This is the moving member of a check valve in an acid pump. The valve lies with its axis level and works up to 120 times a minute.

Requirements, from the 18 mm rim of the seat as datum:
- close on a 45° conical seat, 18 mm narrowing to 16 mm, against 0.5 MPa;
- slide in a 25 mm bore that ends 52 mm behind the datum, and stop there after 5 mm of lift;
- take a return spring, 21 mm outside and 16 mm inside, that needs 36 mm of length when the valve is shut and bears on the bore's end;
- pass 22 L/min round the seat and out through the middle of the spring;
- withstand HF, hydrochloric and sulphuric acid, peroxide and ammonia at 100 °C, without metal or rubber;
- 2,400 a year.

PTFE resists all the liquids and seals on a plain cone, so no separate seat ring is needed. Cone and skirt are turned together to keep them true to each other.

The 45° cone runs from 12 to 20 mm and meets the seat at 18 mm, with 3 mm of tip beyond it. Shut, it carries 0.5 x 254 mm² = 127 N, backed by a 6 mm solid floor.

The overall length of 50 mm puts 47 mm behind the datum, so the skirt itself stops the lift at 5 mm. The skirt is 24.6 mm across, a loose 0.4 mm fit that the liquid can flush.

Behind the cone a 20 mm neck lets liquid pass. It enters through four 9 mm windows, 254 mm² in all, and leaves by a 16 mm bore. A 21.5 mm pocket, 31 mm deep, holds the spring; with the 5 mm lift that makes the 36 mm it needs.

The part in build123d (millimetres):

```python
"""Poppet. Liquid passes round the cone, in at four windows and out through the spring; the skirt guides and limits the lift.

z counts from the tip toward the spring; with the valve shut, the 18 mm rim of the seat is at z = 3.
"""

from build123d import *

PASSAGE_D, SEAT_D = 16, 18
CASE_DEPTH = 52
LIFT = 5
POPPET_D, POPPET_TIP_D, POPPET_NECK_D, POPPET_NECK_L = 24.6, 12, 20, 16
POPPET_FLOOR, WINDOW_D, WINDOW_Z = 6, 9, 11
POCKET_D, POCKET_Z = 21.5, 19
SEAT_Z = (SEAT_D - POPPET_TIP_D) / 2
POPPET_L = SEAT_Z + CASE_DEPTH - LIFT
POPPET_OUTSIDE = [(POPPET_TIP_D, 0), (POPPET_NECK_D, (POPPET_NECK_D - POPPET_TIP_D) / 2), (POPPET_NECK_D, POPPET_NECK_L),
                  (POPPET_D - 1, POPPET_NECK_L), (POPPET_D, POPPET_NECK_L + 0.5), (POPPET_D, POPPET_L)]


def turned(outline, mode=Mode.ADD):
    """Revolves a closed outline of (diameter, z) about z."""
    with BuildSketch(Plane.XZ) as section:
        Polygon(*[(d / 2, z) for d, z in outline], align=None)
    revolve(section.sketch, Axis.Z, mode=mode)


def rounds(d, z0, z1, at=((0, 0),), bore=0, plane=Plane.XY, mode=Mode.ADD):
    """Cylinders, or rings with a bore, from z0 to z1 above a plane."""
    with BuildSketch(plane.offset(z0)) as circles:
        with Locations(*at):
            Circle(d / 2)
            if bore:
                Circle(bore / 2, mode=Mode.SUBTRACT)
    extrude(circles.sketch, z1 - z0, dir=plane.z_dir, mode=mode)


def holes(d, z0, z1, at=((0, 0),), bore=0, plane=Plane.XY):
    """Round holes, or ring grooves with a bore."""
    rounds(d, z0, z1, at, bore, plane, Mode.SUBTRACT)


with BuildPart() as poppet:
    turned([(0, 0), *POPPET_OUTSIDE, (0, POPPET_L)])
    holes(PASSAGE_D, POPPET_FLOOR, POPPET_L)
    holes(POCKET_D, POCKET_Z, POPPET_L)
    for plane in (Plane.XZ, Plane.YZ):
        holes(WINDOW_D, -POPPET_D, POPPET_D, [(0, WINDOW_Z)], plane=plane)

result = poppet.part
```
